The sheet cover over the front guide rail of a backgauge needs something to screw its rear skirt to. Please design that support; 200 a year.

Take the top rear edge of the steel rail pad as datum, x from mid-length, y forward, z up. The pad is 2460 long and belongs to a welded base.
- The skirt's inner face lies in the plane y = 0. The sheet is 1.9 thick and has thirteen holes for M5 × 8 button screws, 200 apart from x = -1200 to 1200, at z = 9.85.
- Guide blocks pass along the pad with their rear faces at y = 9.2.
- Carriage plates pass above the blocks, from y = 7 forward, with their undersides at z = 37.

The only load is someone leaning on the cover. Scale and oil are about, and the screws are undone for service.

A plain flat bar does this: 6.35 × 19.05 mm, sawn to the pad's 2460 mm. S235 lets it be welded to the pad and painted with the base, so there are no more screws to fit.

Its back stands flush with the pad's edge, where the skirt lies against it. The thickness follows from the screw: 8 mm less 1.9 mm of sheet leaves 6.1 mm, which a 6.35 mm bar takes in full without the tip standing out toward the blocks. That leaves 2.8 mm to the passing blocks.

At 19 mm high, the bar has the screw row near its middle and ends 18 mm below the carriages. The thirteen threads are drilled and tapped on the welded base, so welding can't pull them off their pitch.

The model, in CadQuery:

```python
"""Cover strip."""

import cadquery as cq

BEAM_H = 152.4
BEAM_END = 1230
PAD_H = 31.75
LEDGE = 3.175  # the front pad overhangs the rear face of the beam under it
SKIRTS = {"rear": (0, 87, 20, 178), "front": (-LEDGE, 60, 15, 194)}  # inner face from the beam's rear face, depth, clipped corner, height of the screws over the beam's underside
COVER_STRIP = (6.35, 19.05)  # thickness and height; it stands on the pad's rear edge and holds the front skirt
SKIRT_SCREW_XS = [k * 200 for k in range(-6, 7)]


def make_cover_strip():
    t, high = COVER_STRIP
    screw_z = SKIRTS["front"][3] - BEAM_H - PAD_H
    return (
        cq.Workplane("XY")
        .box(2 * BEAM_END, t, high, centered=(True, False, False))
        .copyWorkplane(cq.Workplane("XZ"))
        .pushPoints([(x, screw_z) for x in SKIRT_SCREW_XS])
        .circle(5 / 2)
        .cutBlind(-t)
    )


result = make_cover_strip()
```
